- Each lead of a prosthetic knee's controller leaves its plastic tray through one of these; it keeps water out and the wires off the wall's edge.
- Tray wall: 1.5 mm thick. The lead's centre lies 3.4 mm under the rim, and a flat lid is bonded on the rim afterwards.
- The wall's opening may be cut to suit the grommet. Leads are at least 8.7 mm apart, and the tray's floor is 5.1 mm under the lead's centre.
- Leads: three to seven fine wires, AWG 28 to 32 with PTFE insulation, sealed in with sealant.
- Immersion to 1 m, -10 to 60 °C, light pulls as the knee moves.
- 18,000 a year.

Because the lid goes on last, the grommet can drop into an open notch from above. That avoids squeezing a flanged ring through a closed hole.

It is compression moulded in EPDM. The lower half is round, 4.6 mm across. The flanks widen to 5 mm at the top, so it wedges as it is pushed down. Its flat top ends at the rim, 3.4 mm above the lead's centre, and the lid closes it. The notch has the same outline, so the seated rubber is hardly squeezed, and no flange or groove holds it against a pull. It is therefore glued into the notch with an adhesive that bonds EPDM, and the same adhesive joins its top to the lid.

One 2.2 mm hole serves every lead, and the sealant fills whatever the wires leave free. The sealant too must be one that bonds EPDM, with a primer if it needs one, or water creeps in along the hole's wall. About 1.2 mm of rubber remains round the hole's lower half. The length is 3 mm, twice the wall: it stands 0.75 mm proud on both faces, keeps the wires off the notch's edges and gives the sealant a longer grip on the wires. Sealant does not bond to plain PTFE, so the insulation must be etched over this length first.

The part in CadQuery (millimetres):

```python
"""Lead grommet."""

import cadquery as cq

TRAY_H = 10
LEAD_Z, GROMMET_W, GROMMET_L, GROMMET_BORE = 6.6, 4.6, 3, 2.2

r = GROMMET_W / 2

grommet = (
    cq.Workplane("XZ")
    .moveTo(-r, 0)
    .threePointArc((0, -r), (r, 0))
    .lineTo(r + 0.2, TRAY_H - LEAD_Z)
    .lineTo(-r - 0.2, TRAY_H - LEAD_Z)
    .close()
    .extrude(GROMMET_L / 2, both=True)
)

bore = cq.Workplane("XZ").circle(GROMMET_BORE / 2).extrude(GROMMET_L / 2, both=True)

result = grommet.cut(bore)
```
